- Two identical pieces, one above and one below, close round the end of a stand's arm and carry a temperature probe over a beaker. They meet in the plane of the arm's axis.
- Datum: the arm's axis, and the end face where the arm enters. The arm is a plain steel rod, 6 mm in diameter, and reaches 15 mm in.
- The probe hangs upright, 24 mm from that face, and lifts out freely. Its 5.4 mm neck is square-ended and 17 mm long. Its 9.5 mm collar must rest 4.5 mm above the arm's axis.
- Users slide the arm by gripping the holder beyond the probe.
- Loads: 112 N along the arm (560 N x 0.1 x 2 sides), and 340 N mm about it (112 N x 3 mm), where the arm slips in its clamp.
- The tallest beaker's rim is 28 mm below the axis.
- Steam from liquid at up to 100 °C; wiping with 70% ethanol.
- 8,000 pieces a year.

One mould can make both pieces if the shape still fits itself when turned over about the arm's axis. So the arm's seat and the probe's hole lie on the centre line. A 1.6 mm peg on one side faces a 1.7 mm hole on the other, and each half's peg enters its partner's hole.

Glass-filled nylon bears steam and ethanol and stays stiff in thin walls. Each half is a shell 4.5 mm high with 1.5 mm walls, solid only round the arm, probe and pegs. Two such halves put the collar at its height.

Epoxy joins the halves and grips the arm, whose plain end is roughened and degreased first. Over 15 mm of arm, 340 N mm shears it by only 340 / (π x 6² x 15 / 2) = 0.4 MPa, and 112 N along the arm by 112 / (π x 6 x 15) = 0.4 MPa.

The probe's hole is 5.7 mm, 0.3 mm over the neck. A 1 mm chamfer guides the square-ended neck in and opens the hole to 7.7 mm, which still leaves the 9.5 mm collar a ledge. The holder runs 34 mm past the probe's centre as a finger grip.

CAD program (build123d, mm):

```python
"""Probe holder. One of two like halves; z = 0 is the seam."""

from build123d import *

UP = (Align.CENTER, Align.CENTER, Align.MIN)
DOWN = (Align.CENTER, Align.CENTER, Align.MAX)
CUT = Mode.SUBTRACT
ARM_D = 6
ARM_GRIP = 15
HOLDER, HOLDER_R, HOLDER_WALL, HOLDER_HOLE, LEAD_IN, PROBE_OFFSET = (58, 18, 9), 3, 1.5, 5.7, 1, 24
SEAM, ARM_SEAT, PEG_X, PEG_Y, PEG_D = 0.35, 6.1, 48, 3.3, 1.6

length, width, height = HOLDER
with BuildPart() as part:
    with BuildSketch():
        with Locations((-length / 2, 0)):
            RectangleRounded(length, width, HOLDER_R)
    extrude(amount=height / 2, taper=1)
    chamfer(part.edges().group_by(Axis.Z)[0], SEAM)
    with BuildSketch():  # hollow, with the arm's trough and three bosses
        with Locations((-length / 2, 0)):
            RectangleRounded(length - 2 * HOLDER_WALL, width - 2 * HOLDER_WALL, HOLDER_R - HOLDER_WALL)
        Rectangle(2 * (ARM_GRIP + HOLDER_WALL), ARM_D + 2 * HOLDER_WALL, mode=CUT)
        with Locations((-PROBE_OFFSET, 0)):
            Circle(HOLDER_HOLE / 2 + HOLDER_WALL, mode=CUT)
        with Locations((-PEG_X, PEG_Y), (-PEG_X, -PEG_Y)):
            Circle(PEG_D / 2 + 1, mode=CUT)
    extrude(amount=height / 2 - HOLDER_WALL, mode=CUT)
    with Locations((-PEG_X, PEG_Y)):
        Cylinder(PEG_D / 2, 2, align=DOWN)
    with Locations((-PEG_X, -PEG_Y)):
        Cylinder(PEG_D / 2 + 0.05, 2.5, align=UP, mode=CUT)
    with Locations((-PROBE_OFFSET, 0)):
        Cylinder(HOLDER_HOLE / 2, height, mode=CUT)
    chamfer(part.faces().sort_by(Axis.Z)[-1].inner_wires()[0].edges(), LEAD_IN)  # leads the probe's neck in
    with BuildSketch(Plane.YZ):
        Circle(ARM_SEAT / 2)
    extrude(amount=-ARM_GRIP, mode=CUT)

result = part.part
```
